The user sets a band saw's blade tension by turning an upright rod from above. Design the hand grip for its upper end. Heights are from the rod's cross hole while the blade is tight.
- Rod: 10 mm diameter, with a 3 mm cross hole; it ends 17 mm above that hole, with a 1 mm chamfer.
- Torque: about 3 N m at full blade pull, taken at a friction of 0.15.
- When the blade is slackened, rod and grip drop by 9.5 mm.
- Even then the grip must clear two covers in front of the rod. The first begins 20.5 mm from the rod's axis and is 1 mm high; the second begins 32 mm from it and is 6 mm high.
- It is turned several times at each setting, with dusty hands.
- 3,000 a year.

Turning the rod takes about 3 N m. On a grip 62 mm across that is a pair of forces of 3,000 / 62 = 48 N, which a hand gives easily. Six lobes keep dusty fingers from slipping.

The lobes would hit the nearer cover if they sat low. A 19 mm hub carries them, so their underside is 12 mm above the cross hole. After the 9.5 mm drop 1.5 mm is left over that cover. The farther one begins 32 mm out, just beyond the 31 mm radius.

The knob is injection moulded in PA6-GF30 and hollow underneath, with a wall of about 2.5 mm round the lobes, so they don't sink as they cool. The rod enters 24 mm, up to a step in the bore. The step doesn't stop it there: the bore goes on 9.2 mm wide, and the rod's chamfer would meet the step's edge only 0.6 mm farther in. So the cross holes are lined up before the pin is driven, and the pin keeps the height.

A 3 mm spring pin through the hub carries the torque. It presses on the plastic with 3,000 / 14 = 214 N at each side, over 3.8 x 3 mm, or 19 MPa, which glass-filled nylon stands.

The part in build123d (millimetres):

```python
"""Tension knob. The origin lies on the rod's axis at the hub's foot, 7 mm below the cross hole; ROD_ENDS and KNOB_Z are heights from the upper wheel's axis."""

from build123d import *

CUT = Mode.SUBTRACT
DRAFT = 1
ROD_ENDS = (-91, 199)
KNOB_Z = 175
KNOB_PIN = 7
ROD_PIN_D = 3


def across(axis, at):
    return {"x": Plane.YZ.offset(at), "y": Plane.XZ.offset(-at), "z": Plane.XY.offset(at)}[axis]


def outline(*corners):
    """A face through corners (u, v) or (u, v, radius)."""
    face = Face(Wire.make_polygon([corner[:2] for corner in corners]))
    for u, v, radius in (corner for corner in corners if len(corner) == 3):
        face = face.fillet_2d(radius, [face.vertices().sort_by_distance((u, v, 0))[0]])
    return face if face.normal_at().Z > 0 else -face


def disc(d, at=(0, 0)):
    return Face(Wire.make_circle(d / 2, Plane(origin=(*at, 0))))


def prism(face, axis, start, end, mode=Mode.ADD, draft=0):
    """Extrudes a sketch along an axis; with draft it narrows from start to end."""
    plane, length = across(axis, start), abs(end - start)
    face = face if face.normal_at().Z > 0 else -face
    solid = Solid.extrude(face, (0, 0, length))
    if draft:
        solid = solid.draft(solid.faces().filter_by(lambda side: abs(side.normal_at().Z) < 0.5), Plane.XY, draft)
    if (end > start) == (axis == "y"):
        solid = solid.mirror(Plane.XY)
    add(plane * solid, mode=mode)


def boss(d, axis, start, end, *places, mode=Mode.ADD):
    plane = across(axis, (start + end) / 2)
    with Locations(*[plane.location * Pos(*place) for place in places or [(0, 0)]]):
        Cylinder(d / 2, abs(end - start), mode=mode)


def bore(d, axis, start, end, *places):
    boss(d, axis, start, end, *places, mode=CUT)


def turned(axis, *corners, mode=Mode.ADD):
    """Revolves corners (radius, place along the axis) about that axis."""
    plane, about = {"x": (Plane.YX, Axis.X), "y": (Plane.XY, Axis.Y), "z": (Plane.XZ, Axis.Z)}[axis]
    revolve(plane * outline(*corners), about, mode=mode)


def lobes_outline(d, lobes, inset=0):
    with BuildSketch() as star:
        Circle(d / 2 - inset)
        with PolarLocations(0.83 * d, lobes):
            Circle(0.4 * d + inset, mode=CUT)
        fillet(star.vertices(), 3.5 - inset)
    return star.face()


def lobed_grip(d, lobes, hub_d, hub_h, rim_h, crown, edge):
    """A hand knob along z, its hub standing on z = 0, hollow underneath."""
    top = hub_h + rim_h
    for inset, mode in ((0, Mode.ADD), (2.5, CUT)):
        with BuildPart(mode=Mode.PRIVATE) as cap:
            prism(lobes_outline(d, lobes, inset), "z", hub_h, top + crown, draft=1.5)
            turned("z", (0, hub_h), (d / 2 + 0.5, hub_h), (d / 2 + 0.5, top - inset, edge + 2 * inset), (d / 5, top + crown - inset, d / 4), (0, top + crown - inset), mode=Mode.INTERSECT)
        add(cap.part, mode=mode)
    prism(disc(hub_d + 0.5), "z", top + crown - 1, 0, draft=DRAFT)


def tension_knob_moulding():
    socket = ROD_ENDS[1] - KNOB_Z
    with BuildPart() as knob:
        lobed_grip(62, 6, 18.5, 19, 12, 6, 5)
        turned("z", (0, 0), (5.25, 0), (5.02, socket), (4.6, socket), (4.4, 34.5), (0, 34.5), mode=CUT)
    return knob.part


with BuildPart() as knob:
    add(tension_knob_moulding())
    bore(ROD_PIN_D, "x", -11, 11, (0, KNOB_PIN))

result = knob.part
```
